- Houses the spool of a 5/2 air valve; valves stand side by side at 10.5 mm pitch. 120,000 a year.
- Datum: middle of the body's length and width, underside (mm).
- Plastic end parts, with faces 29.5 high, clamp it from y -21 to 21; above its top, at z 29.5, the front one's lip reaches 1.7 over it. Two M2 tie screws pass through at (x, z) = (3.1, 4.3) and (-3.1, 25.3); a pilot duct passes at (-2.5, 17.5).
- Below, five ports at y 0, ±5.25, ±10.5 meet a rail. Its gasket has 1 mm beads along x ±4.1 and across at y ±2.25, ±8.55, ±16.75.
- Spool axis at z 10. Rubber rings for a 5 mm bore sit, in mid-stroke, at y ±1.75, ±8.75, ±13.85. Stroke 2.5.
- A 7.8 mm piston on one or both ends, ringed for an 8 mm cylinder, must stop 16 from the middle. A single piston sits at the rear (+y); the front end then holds pilot air, and a 1 mm ball pressed into that end's vent hole keeps it in.
- 8 bar; dry air.

The rings need a smooth, straight bore, so the body is sawn from extruded 6061-T6 bar, bored on a lathe, then milled, drilled and anodised. It is 10.3 mm wide, which leaves 0.2 mm to the next valve.

Five chambers, 6.7 mm in diameter and 2.5 mm wide, open into the bore. Ramps 0.45 mm long lead the rings back onto every land, so no sharp edge cuts them. The 8 mm cylinders end in shoulders 16 mm from the middle, which stop the pistons. A 0.95 mm side hole beside each shoulder vents the room behind the piston.

The port slots are 4.6 x 2.5 mm and sit 1.1 mm off centre. That leaves 0.8 mm to the lower tie-screw hole; centred slots would cut into it.

The thinnest cylinder wall is 1.05 mm, at the 8.2 mm mouth. At 8 bar it carries 0.8 x 8.2 / (2 x 1.05) = 3.1 MPa.

The model, in build123d:

```python
"""Valve body."""

from build123d import *

VALVE_W = 10.3
BODY_R = 0.4
HALF = VALVE_W / 2
BODY_L = 42
BODY_H = 29.5
SCREW_HOLE = 2.2
TIES = ((3.1, 4.3), (-3.1, 25.3))
AXIS_Z = 10
BORE = 5
CYLINDER = 8
CHAMBERS, CHAMBER_D, CHAMBER_W = (-10.5, -5.25, 0, 5.25, 10.5), 6.7, 2.5  # ports 3, 2, 1, 4, 5
RAMP_L, RAMP_H, SHOULDER = 0.45, 0.2, 16
PORT_X, PORT_L, PORT_DEPTH = -1.1, 4.6, 9.5
BREATHER_D = 0.95
BREATHER_AT = SHOULDER + 0.25
BREATHER_Z = AXIS_Z + 3.2
DUCT_12, DUCT_14 = DUCTS = (-2.5, 17.5), (2.3, 9.5)  # x, z
CUT = Mode.SUBTRACT
UP = (0, 0, 1)
BACK = (0, 1, 0)
LEFT = (-1, 0, 0)
ON_BASE = (Align.CENTER, Align.CENTER, Align.MIN)


def rod(at, way, d, length, mode=Mode.ADD):
    with Locations(Plane(at, z_dir=way)):
        Cylinder(d / 2, length, align=ON_BASE, mode=mode)


def hole(at, way, d, depth):
    rod(at, way, d, depth, CUT)


def turned(*outline):
    """An outline of (diameter, z) revolved about z."""
    with BuildPart() as piece:
        with BuildSketch(Plane.XZ):
            Polygon(*[(d / 2, z) for d, z in outline], align=None)
        revolve(axis=Axis.Z)
    return piece.part


def bore_outline():
    """Diameter and place along the bore; a ramp leads the rings onto every land."""
    mouth = [(CYLINDER + 0.2, BODY_L / 2), (CYLINDER, BODY_L / 2 - RAMP_L), (CYLINDER, SHOULDER),
             (BORE + 2 * RAMP_H, SHOULDER), (BORE, SHOULDER - RAMP_L)]
    flank = [(BORE, CHAMBER_W / 2 + RAMP_L), (BORE + 2 * RAMP_H, CHAMBER_W / 2), (CHAMBER_D, CHAMBER_W / 2)]
    chamber = [(d, -z) for d, z in flank] + flank[::-1]
    return [(d, -z) for d, z in mouth] + [(d, at + z) for at in CHAMBERS for d, z in chamber] + mouth[::-1]


with BuildPart() as body:
    Box(VALVE_W, BODY_L, BODY_H, align=ON_BASE)
    fillet(body.edges().filter_by(Axis.Y), BODY_R)
    with Locations(Plane((0, 0, AXIS_Z), x_dir=UP, z_dir=BACK)):
        add(turned((0, -BODY_L / 2), *bore_outline(), (0, BODY_L / 2)), mode=CUT)
    with BuildSketch(), Locations([(PORT_X, y) for y in CHAMBERS]):
        SlotOverall(PORT_L, CHAMBER_W)
    extrude(amount=PORT_DEPTH, mode=CUT)
    for x, z in (*TIES, DUCT_12):
        hole((x, -BODY_L / 2, z), BACK, SCREW_HOLE, BODY_L)
    for y in (-BREATHER_AT, BREATHER_AT):  # vents the room behind each piston
        hole((HALF, y, BREATHER_Z), LEFT, BREATHER_D, HALF - 1.5)

result = body.part
```
